Each front wheel of our model kart runs on an M2 screw through two 2 × 5 × 2.5 mm ball bearings. Their inner rings are 3.0 mm outside. The plastic housing has a shoulder between the outer rings, 2.7 mm long with a 4.4 mm bore. Both bearings are a light press in their seats, 0.02 mm tight. The outboard one rests on the shoulder, and the inboard one can be pressed in until something stops it.

We want to draw the screw tight, to about 50 N, without squeezing the balls. Design the piece that goes between the inner rings. It turns with the screw and must not touch the housing. Two per kart, so 400 a year.

The screw's pull has to go from ring to ring and miss the balls. That only works if this piece is longer than the 2.7 mm shoulder, so I make it 3 mm. The inboard bearing then stops on the spacer, 0.3 mm short of the shoulder. Press it home before the screw is drawn tight, or the balls have to drag its outer ring along. Use a flat punch across both rings, with the outboard bearing flat on the bench.

The outside is 3.0 mm, the same as the inner ring, so it bears on nearly the whole ring and stays clear of the outer one. It leaves 0.7 mm all round inside the housing. A 2.1 mm bore slips over the screw.

That leaves 3.6 mm² of end face, and 50 N puts 14 MPa on it for good. Plastic would creep and the screw would slacken. Brass holds its length, and 3 mm bar already has the right outside, so the lathe only faces, drills and parts off.

The screw can still slacken, because it also clamps 4.2 mm of the wheel's plastic rim. That bears on the outboard inner ring with the same 3.6 mm², so it sees the same 14 MPa and will creep. Draw the screw up again after the first few days, and check it now and then.

The part in OpenSCAD (millimetres):

```openscad
// Bearing spacer. Between the inner rings of a spindle's bearings, so that the axle screw can be drawn tight.

$fn = 96;

bearing_w = 2.5;
inner_ring_d = 3.0;
spindle_bearings = [1.4, 6.9];
spacer_l = spindle_bearings[1] - spindle_bearings[0] - bearing_w;
spacer_bore = 2.1;
eps = 0.01;

module spacer() {
    difference() {
        cylinder(d = inner_ring_d, h = spacer_l);
        translate([0, 0, -eps])
            cylinder(d = spacer_bore, h = spacer_l + 2 * eps);
    }
}

spacer();
```
